- Purpose: one of a pair of ears under an excavator boom. The lifting cylinder pushes on a pin between them.
- Datum: the boom's foot pivot, X toward the tip pivot, Z up.
- Pin boss: 56 mm outside diameter, centred at (910, 230), welded into the ear.
- Boom: a box with a 6 mm belly plate. Its underside passes (700, 212), a knee at (920, 297) rounded by 280 mm, and (1,150, 223). The box's side plates have their inner faces at y = ±64.
- The ear's outer face lies at y = ±60.
- Load: 92 kN from the cylinder at relief pressure, half on each ear, 21° to 30° above the X axis. It reverses when the boom is forced down.
- Mud and shocks; four ears a year.

The cylinder pushes mostly along the boom, so the ear has to be long rather than tall. I cut it from 10 mm S355 plate by laser. From a 42 mm radius round the boss it tapers both ways until it runs out on the belly, and touches it over about 430 mm. Each ear's 46 kN is then spread over a long weld, and the ends fade out without a hard corner.

The upper edge follows the belly, knee included, so the weld gap is even.

The outer face is only 4 mm from the box's side plate. The force therefore goes almost straight into the side and hardly bends the thin belly.

Round the 56.4 mm hole, (84 − 56.4) × 10 = 276 mm² is left. A full 46 kN pull makes 167 MPa there, before the welded boss adds its share.

CAD program (CadQuery, mm):

```python
"""Boom belly lug, drawn with the middle of its thickness on y = 0; on the boom that lies at y = 55 for one ear and -55 for the other."""

import math
import cadquery as cq


def polar(r, degrees, about=(0, 0)):
    return about[0] + r * math.cos(math.radians(degrees)), about[1] + r * math.sin(math.radians(degrees))


def heading(a, b):
    return math.degrees(math.atan2(b[1] - a[1], b[0] - a[0]))


BOSS_D = 56
SLIP = 0.4  # a cut hole over the boss or tube that is welded into it
BOOM_L = 1990
BOOM_BELLY, BOOM_KNEE_R, FOOT_R, TIP_R = (920, 297), 280, 54, 46
BOOM_RAM_EYE = (910, 230)
EYE_R = 42
LUG_T = 10


def boom_edge(x, inward=0):
    """The point at x on the boom's belly, whose straights run from the knee to the round ends."""
    knee = BOOM_BELLY
    end, r, way = ((0, 0), FOOT_R, -1) if x < knee[0] else ((BOOM_L, 0), TIP_R, 1)
    slope = heading(knee, end) - way * math.degrees(math.asin(r / math.dist(knee, end)))
    return polar(inward, slope + 90 * way, (x, knee[1] + (x - knee[0]) * math.tan(math.radians(slope))))


def make_boom_belly_lug():
    left, right = boom_edge(700, 12), boom_edge(1150, 12)

    # the lug's sides run tangent to the round about the ram eye
    down = heading(left, BOOM_RAM_EYE) - math.degrees(math.asin(EYE_R / math.dist(left, BOOM_RAM_EYE)))
    up = heading(BOOM_RAM_EYE, right) + math.degrees(math.asin(EYE_R / math.dist(BOOM_RAM_EYE, right)))
    lug = (
        cq.Workplane("XZ")
        .moveTo(*left)
        .lineTo(*polar(EYE_R, down - 90, BOOM_RAM_EYE))
        .threePointArc(polar(EYE_R, -90, BOOM_RAM_EYE), polar(EYE_R, up - 90, BOOM_RAM_EYE))
        .lineTo(*right)
        .lineTo(BOOM_BELLY[0], BOOM_BELLY[1] + 30)
        .close()
        .moveTo(*BOOM_RAM_EYE)
        .circle((BOSS_D + SLIP) / 2)
        .extrude(LUG_T / 2, both=True)
    )

    # the room under the boom's belly, with its rounded knee
    below = (
        cq.Workplane("XZ")
        .polyline([boom_edge(600), BOOM_BELLY, boom_edge(1250), (1250, 100), (600, 100)])
        .close()
        .extrude(LUG_T, both=True)
        .edges("|Y")
        .edges(">Z")
        .fillet(BOOM_KNEE_R)
    )
    return lug.intersect(below)


result = make_boom_belly_lug()
```
